This tray slides out of a 1U fibre panel with all the cable work on it. From rack face (y), centre (x) and unit underside (z), slide rails bear on its sides 409.4 mm apart, with 4 mm rivets at y 50, 115, 220, z 18. End panels stand at y 19 and 247.5, from z 2.8 to 40, with top flanges 17 deep. Their M3 threads are at x 0, ±132, y 29; x 0, ±120, y 237.5; and in both sides at z 32. A shelf touches the underside at z 1.6, with M3 screws at x ±66, ±176, y 29. M3 clamp studs stand 11 either side of x ±100, ±165, y 194; an M4 earth stud at x 68. Slack rings and a cassette take M3 screws at x ±121, ±48, y 132, and have 4.6 locating holes at (±114, 114), (±114, 150), (40, 112). M4 posts at (±180.5, 134) stand at z 6 and take 70 N, 8.5 higher. Yearly need: 3,000.

One folded sheet does it: 1.2 mm DC01, punched, bent and powder coated, with no welds. The walls turn in 11 mm along the top to stiffen them. These rims, and 3 mm of wall, are cut away for 17.5 mm at each end to let the panels' top flanges in.

The end panels' screws are countersunk, so their heads don't foul the slides or shelf. Ring and cassette screws go into collars tapped M3, which give 2.3 mm of thread where the sheet alone has 1.2. Five half-sheared pegs, 4 mm across and 0.7 high, locate those pieces without extra parts. Clamp and earth studs are clinched in.

Each post stands on a seat embossed 3.2 mm high. Its screw head, 3.1 mm high, lies inside the hollow and stays above the underside. The seats, and the floor under the earth stud's washer, are left bare so that the posts are earthed. 70 N puts 0.6 Nm into each seat, which should be tested.

CAD program (FreeCAD, mm):

```python
"""Drawer."""

import FreeCAD as App
import Part
from FreeCAD import Vector

T = 1.2  # sheet; every bend has an inside radius of one thickness
RELIEF = 0.6  # how far a corner relief reaches past a bend
CORNER = 2 * T + RELIEF  # what a relief takes off the end of a flange
COLLAR = 1.1  # height of a collar tapped M3; with the sheet it gives 2.3 of thread, nearly a nut's
SINK_D, SINK_HOLE = 5.5, 3.8  # countersink for an M3 undercut head, which ends inside the sheet
CLEAR_M3, CLEAR_M4 = 3.4, 4.5
RIVET_HOLE = 4.2
WIDTH = 438
WALL_X = WIDTH / 2
RAIL_DEEP = 12.7
RAIL_ROOM = 0.4  # for powder and bends; the slide takes up 0.8 over its thickness
RAIL_Z = 18
RAIL_X = WALL_X - T
INNER_RIVETS = [50, 115, 220]
DRAWER_X = RAIL_X - RAIL_DEEP - RAIL_ROOM
UNDER, TOP = 1.6, 40  # heights of its underside and its rim
FLOOR = UNDER + T
FACE_Y, REAR_Y = 19, 247.5
RIM = 11  # top flanges of the side walls
EARTH_X = 68
EARTH_D = 4
FLANGE = 17
RIM_FROM, RIM_TO = FACE_Y + FLANGE + 0.5, REAR_Y - FLANGE - 0.5
PANEL_SCREW_IN, PANEL_SCREW_Z = 10, 32
FACE_FEET, REAR_FEET = [-132, 0, 132], [-120, 0, 120]  # screws from the floor; they differ, so that the panels can't be swapped
PANEL_SCREW_Y = [FACE_Y + PANEL_SCREW_IN, REAR_Y - PANEL_SCREW_IN]
ENTRY_X = [-165, -100, 100, 165]
SHELF_SCREW_X = [-176, -66, 66, 176]  # through the floor into the adapter panel's flange
SHELF_SCREWS = [(x, PANEL_SCREW_Y[0]) for x in SHELF_SCREW_X]
CLAMP_Y = 194
STUD_X = 11
STUD_D = 3
STUDS = [(x + s * STUD_X, CLAMP_Y) for x in ENTRY_X for s in (-1, 1)]
POST_X = 180.5
POST_Y = 134
PAD_D, PAD_H = 10, 3.2  # its embossed seat, left bare; the foot screw's head lies in it
FIBRE_Y = 132  # middle of the rings and cassettes
RING_X = 105
RING_SCREW = 16
RING_PEGS = [(9, -18), (9, 18)]
PEG_D = 4
PEG_H = 0.7
TRAY_SCREW_X, TRAY_PEG = 48, (40, -20)  # two screws hold the lower cassette, and a peg lets it in one way only
SIDES = (-1, 1)


def discs(d, spots, z, height):
    """Upright cylinders that stand at height z."""
    return [Part.makeCylinder(d / 2, height, Vector(x, y, z)) for x, y in spots]


def countersinks(spots, inward):
    """Countersunk holes through the sheet, from its outer face."""
    sink = (SINK_D - SINK_HOLE) / 2
    holes = []
    for spot in spots:
        cone = Part.makeCone(SINK_D / 2, SINK_HOLE / 2, sink, spot, inward)
        hole = Part.makeCylinder(SINK_HOLE / 2, T - sink, spot + inward * sink, inward)
        holes.append(cone.fuse(hole))
    return holes


def rounded_bar(half_width, bottom, top, radius):
    """Bar from the face to the rear, with its long edges rounded."""
    bar = Part.makeBox(2 * half_width, length, top - bottom, Vector(-half_width, FACE_Y, bottom))
    edges = [e for e in bar.Edges if abs(e.tangentAt(e.FirstParameter).y) > 0.9]
    return bar.makeFillet(radius, edges)


POSTS = [(s * POST_X, POST_Y) for s in SIDES]
TRAY_SCREWS = [(s * TRAY_SCREW_X, FIBRE_Y) for s in SIDES]
RING_SCREWS = [(s * (RING_X + RING_SCREW), FIBRE_Y) for s in SIDES]
PEGS = [(s * (RING_X + x), FIBRE_Y + y) for s in SIDES for x, y in RING_PEGS] + [(TRAY_PEG[0], FIBRE_Y + TRAY_PEG[1])]
EARTH = (EARTH_X, CLAMP_Y)
PANEL_FEET = [(x, y) for feet, y in zip((FACE_FEET, REAR_FEET), PANEL_SCREW_Y) for x in feet]
PANEL_ENDS = [(y, PANEL_SCREW_Z) for y in PANEL_SCREW_Y]
RAIL_HOLES = [(y, RAIL_Z) for y in INNER_RIVETS]

# bent sheet: a rounded tube, open between the top flanges
length, rim = REAR_Y - FACE_Y, DRAWER_X - RIM
inside = rounded_bar(DRAWER_X - T, FLOOR, TOP - T, T)
opening = Part.makeBox(2 * rim, length, CORNER, Vector(-rim, FACE_Y, TOP - CORNER))
drawer = rounded_bar(DRAWER_X, UNDER, TOP, 2 * T).cut(inside).cut(opening)

# room for the panels' top flanges
for y in (FACE_Y, RIM_TO):
    drawer = drawer.cut(Part.makeBox(WIDTH, RIM_FROM - FACE_Y, CORNER, Vector(-WALL_X, y, TOP - CORNER)))

# rivet holes through both side walls
drawer = drawer.cut(
    [Part.makeCylinder(RIVET_HOLE / 2, WIDTH, Vector(-WALL_X, y, z), Vector(1, 0, 0)) for y, z in RAIL_HOLES]
)
drawer = drawer.cut(discs(STUD_D, STUDS, UNDER, T))
drawer = drawer.cut(discs(EARTH_D, [EARTH], UNDER, T))

# panel screws, in the side walls and the floor
for s in SIDES:
    drawer = drawer.cut(countersinks([Vector(s * DRAWER_X, y, z) for y, z in PANEL_ENDS], Vector(-s, 0, 0)))
drawer = drawer.cut(countersinks([Vector(x, y, UNDER) for x, y in PANEL_FEET], Vector(0, 0, 1)))

# embossed seats of the posts
for x, y in POSTS:
    pad = Part.makeCone(PAD_D / 2 + PAD_H, PAD_D / 2, PAD_H, Vector(x, y, 0))
    drawer = drawer.fuse(pad.translated(Vector(0, 0, FLOOR))).cut(pad.translated(Vector(0, 0, UNDER)))
drawer = drawer.cut(discs(CLEAR_M4, POSTS, UNDER + PAD_H, T))
drawer = drawer.cut(discs(CLEAR_M3, SHELF_SCREWS, UNDER, T))

# collars tapped M3, which stand out of the floor
drawer = drawer.fuse(discs(3 + T, TRAY_SCREWS + RING_SCREWS, FLOOR, COLLAR))
drawer = drawer.cut(discs(3, TRAY_SCREWS + RING_SCREWS, UNDER, T + COLLAR))

# half-sheared pegs locate the rings and the lower cassette
drawer = drawer.fuse(discs(PEG_D, PEGS, FLOOR, PEG_H))
drawer = drawer.cut(discs(PEG_D, PEGS, UNDER, PEG_H))

result = drawer.removeSplitter()
Part.show(result)
```
